Design the front of a drawer that closes into an opening 336 wide and 79.5 high; 200 a year. It is lacquered and shows two chrysanthemums.

Two stops, 3 high, stand on the board below, 9 behind the case's front edge. The drawer must close flush against them. Its sides are 8 thick, with outer faces 334.5 apart, and start at the stops' faces. Each has a groove 4 deep in its inner face, 4.4 to 9.1 behind its front end. The bottom is 4 thick, 4 above the drawer's lower edge, with holes for 25 mm tapered pegs at the middle and 120 either side, 4.5 behind its front edge.

The handle hangs 32 below two brass pins 60 apart and is 84 wide. Each pin is 4 by 2.5, made for 14.5 of wood between two 14 mm washers. Inside, washer and bent pin build up 2.8, and nothing may stand proud. Pull: 50 N. Expect 1.3 % of swelling across the grain.

The stops set a lip 9 mm thick over the full outline, 334.5 × 78. Of the 1.5 mm above it, swelling takes 1.0 and lacquer nearly 0.2. Behind the lip another 9 mm fits between the sides and over the bottom. At each end this ends in a tongue 4.5 thick, which hooks into the side's groove and takes the pull even if the glue fails.

It is cedar, grain across the width, routed from behind and carved from the face. At 18 mm thick, washer seats 3.5 deep leave the 14.5 mm that the pins need and keep their bent legs below the surface. The 4.5 mm holes are tighter than a pin's 4.7 mm diagonal, so its corners bite. They sit 12 mm above mid-height, so the handle ends 19 mm above the lower edge.

Each flower is 16 strokes of a ball cutter round a central dimple, up to 1.5 deep and 46 across, 100 mm from the middle and clear of the handle.

CAD program (FreeCAD, mm):

```python
"""Second drawer front."""

import FreeCAD as App
import Part
from FreeCAD import Vector

WIDTH = 365
EASE = 1
FIT = 0.2  # room for glue
PLINTH_OUT = 2.5
CASE_W = WIDTH - 2 * PLINTH_OUT
BOARD = 12
INSIDE_W = CASE_W - 2 * BOARD
DRAWER_H = [58, 78, 98, 136]
FRONT_T, LIP = 18, 9
SIDE_PLAY = 0.75  # in bare wood
FLOOR_Z = 4  # the bottom is raised in grooves in the sides, so that the drawer runs on their edges alone
WALL, FLOOR_T, REAR_T = 8, 4, FRONT_T - LIP
TONGUE, HOUSING = 4.5, 4  # front and back lock into grooves in the sides
DRAWER_W = INSIDE_W - 2 * SIDE_PLAY
BOX_W = DRAWER_W - 2 * WALL
TONGUE_W = BOX_W + 2 * (HOUSING - FIT)
FLOOR_TOP = FLOOR_Z + FLOOR_T
FLOWER_X, PETALS, GOUGE_R = 100, 16, 4
PETAL_ROOT, PETAL_TIP = (8, 0.2), (20, 1.5)  # radius and depth
PULL_SPAN = 60
PULL_RISE = 12
SINK_D = 14.25
WASHER_SUNK = 3.5
PIN_HOLE = 4.5  # the pin is driven in, and its four corners bite
PEG_L = 25
PEG_PILOT = 2.3
HOLE_SPARE = 1
PEG_ROW = (-120, 0, 120)


def petal():
    """One stroke of a round gouge, deepening outward."""
    root, tip = (Vector(r, 0, GOUGE_R - depth) for r, depth in (PETAL_ROOT, PETAL_TIP))
    half = (tip - root).Length / 2
    bend = GOUGE_R * 0.5**0.5
    start, end = Vector(-half - GOUGE_R, 0, 0), Vector(half + GOUGE_R, 0, 0)
    root_top, tip_top = Vector(-half, 0, GOUGE_R), Vector(half, 0, GOUGE_R)
    profile = Part.Wire([
        Part.Arc(start, Vector(-half - bend, 0, bend), root_top).toShape(),
        Part.LineSegment(root_top, tip_top).toShape(),
        Part.Arc(tip_top, Vector(half + bend, 0, bend), end).toShape(),
        Part.LineSegment(end, start).toShape(),
    ])
    stroke = Part.Face(profile).revolve(Vector(0, 0, 0), Vector(1, 0, 0), 360)
    stroke.Placement = App.Placement((root + tip) * 0.5, App.Rotation(Vector(1, 0, 0), tip - root))
    return stroke


def pin_places(height):
    return [(s * PULL_SPAN / 2, height / 2 + PULL_RISE) for s in (-1, 1)]


def make_drawer_front(height):
    """Face up on z = 0, lower edge on y = 0."""
    front = Part.makeBox(DRAWER_W, height, LIP, Vector(-DRAWER_W / 2, 0, -LIP))
    face = max(front.Faces, key=lambda f: f.CenterOfMass.z)
    front = front.makeFillet(EASE, face.Edges)

    # what the rebates for sides and bottom leave
    inner = Part.makeBox(
        BOX_W, height - FLOOR_TOP, FRONT_T - LIP, Vector(-BOX_W / 2, FLOOR_TOP, -FRONT_T)
    )
    # a tongue at each end
    tongues = Part.makeBox(
        TONGUE_W, height - FLOOR_TOP, TONGUE, Vector(-TONGUE_W / 2, FLOOR_TOP, -FRONT_T)
    )
    front = front.fuse(inner).fuse(tongues).removeSplitter()

    stroke = petal()
    for x in (-FLOWER_X, FLOWER_X):
        for i in range(PETALS):
            turned = stroke.rotated(Vector(0, 0, 0), Vector(0, 0, 1), i * 360 / PETALS)
            front = front.cut(turned.translated(Vector(x, height / 2, 0)))
        centre = Vector(x, height / 2, GOUGE_R - PETAL_TIP[1])
        front = front.cut(Part.makeSphere(GOUGE_R, centre, Vector(0, -1, 0)))

    for x, y in pin_places(height):
        rear = Vector(x, y, -FRONT_T)
        front = front.cut(Part.makeCylinder(PIN_HOLE / 2, FRONT_T, rear))
        front = front.cut(Part.makeCylinder(SINK_D / 2, WASHER_SUNK, rear))

    for x in PEG_ROW:
        peg = Part.makeCylinder(
            PEG_PILOT / 2,
            PEG_L - FLOOR_T + HOLE_SPARE,
            Vector(x, FLOOR_TOP, -LIP - REAR_T / 2),
            Vector(0, 1, 0),
        )
        front = front.cut(peg)
    return front


result = make_drawer_front(DRAWER_H[1])
Part.show(result)
```
